- Holds a 12 kg battery down on its tray in a small off-road cart. The tray carries the weight, and this piece acts only when the battery bounces.
- Datum: the top faces of two chassis members, 30 mm wide, with centrelines 280 mm apart.
- The battery stands midway between them. It is 229 mm across and 150 mm lengthwise, and its top is 84 mm above the datum.
- Foam, 7 mm thick when squeezed, lies over its top and down its sides.
- One M8 bolt on each member's centreline, in line with the battery's middle. The tray hangs under the members on the same two bolts, so it must be propped before they are undone, or the battery drops.
- Load: 118 N net upward, spread over the top.
- Room: 115 mm above the datum. Terminals start 42 mm from the battery's middle lengthwise.
- Splashes from wet ground. 10 needed each year.

The battery stands higher than the members, so the clamp is a bridge: a strip that goes up, across and down again, with a foot on each member. One strip with four bends does it, laser-cut and folded from 2 mm S235.

Inside, the bridge is 243 mm wide and 91 mm high, which is the battery plus 7 mm of foam at each side and on top. Over the feet it measures 310 mm, level with the members' outer faces. A 9 mm hole in each foot takes the M8 bolt.

At 30 mm wide, the strip stays well clear of the terminals. Taken as a simple beam, it sees 118 × 245 / 8 = 3,600 N mm, or 180 MPa on a modulus of 20 mm³. That is below the yield of 235 MPa, and the legs' stiffness helps further. Powder coating keeps off rust.

CAD program (FreeCAD, mm):

```python
"""Battery clamp."""

import math
import FreeCAD as App
import Part
from FreeCAD import Vector

CLEAR = {2: 2.4, 3: 3.4, 4: 4.5, 5: 5.5, 6: 6.6, 8: 9}
FRAME_Z = 238
BOX = 30
RAIL_Y = 140
FRAME_TOP = FRAME_Z + BOX / 2
BATTERY = (150, 229, 225)
TRAY_Z = 110
TRAY_T = 2
CLAMP_W = 30
FOAM = 7


def outline(points, x):
    """A face across the X axis through points (y, z, corner radius), with right-angle corners."""
    corners = [Vector(x, y, z) for y, z, r in points]
    bends = []
    for i, p in enumerate(corners):
        r = points[i][2]
        back = (corners[i - 1] - p).normalize()
        ahead = (corners[(i + 1) % len(corners)] - p).normalize()
        middle = p + (back + ahead) * (r * (1 - math.sqrt(0.5)))
        bends.append((p + back * r, middle, p + ahead * r))
    edges = []
    for i, (start, middle, end) in enumerate(bends):
        edges.append(Part.LineSegment(bends[i - 1][2], start).toShape())
        if points[i][2]:
            edges.append(Part.Arc(start, middle, end).toShape())
    return Part.Face(Part.Wire(edges))


CLAMP_RISE = TRAY_Z + TRAY_T + BATTERY[2] + FOAM - FRAME_TOP

m, leg, top = TRAY_T / 2, BATTERY[1] / 2 + FOAM + TRAY_T / 2, CLAMP_RISE + TRAY_T / 2
inner, outer = TRAY_T, 2 * TRAY_T  # bend radii
half = [
    (leg + m, top + m, outer),
    (leg + m, TRAY_T, inner),
    (RAIL_Y + BOX / 2, TRAY_T, 0),
    (RAIL_Y + BOX / 2, 0, 0),
    (leg - m, 0, outer),
    (leg - m, top - m, inner),
]
section = outline(half + [(-y, z, r) for y, z, r in half[::-1]], -CLAMP_W / 2)
clamp = section.extrude(Vector(CLAMP_W, 0, 0))
for y in (-RAIL_Y, RAIL_Y):
    clamp = clamp.cut(Part.makeCylinder(CLEAR[8] / 2, TRAY_T, Vector(0, y, 0)))

result = clamp
Part.show(result)
```
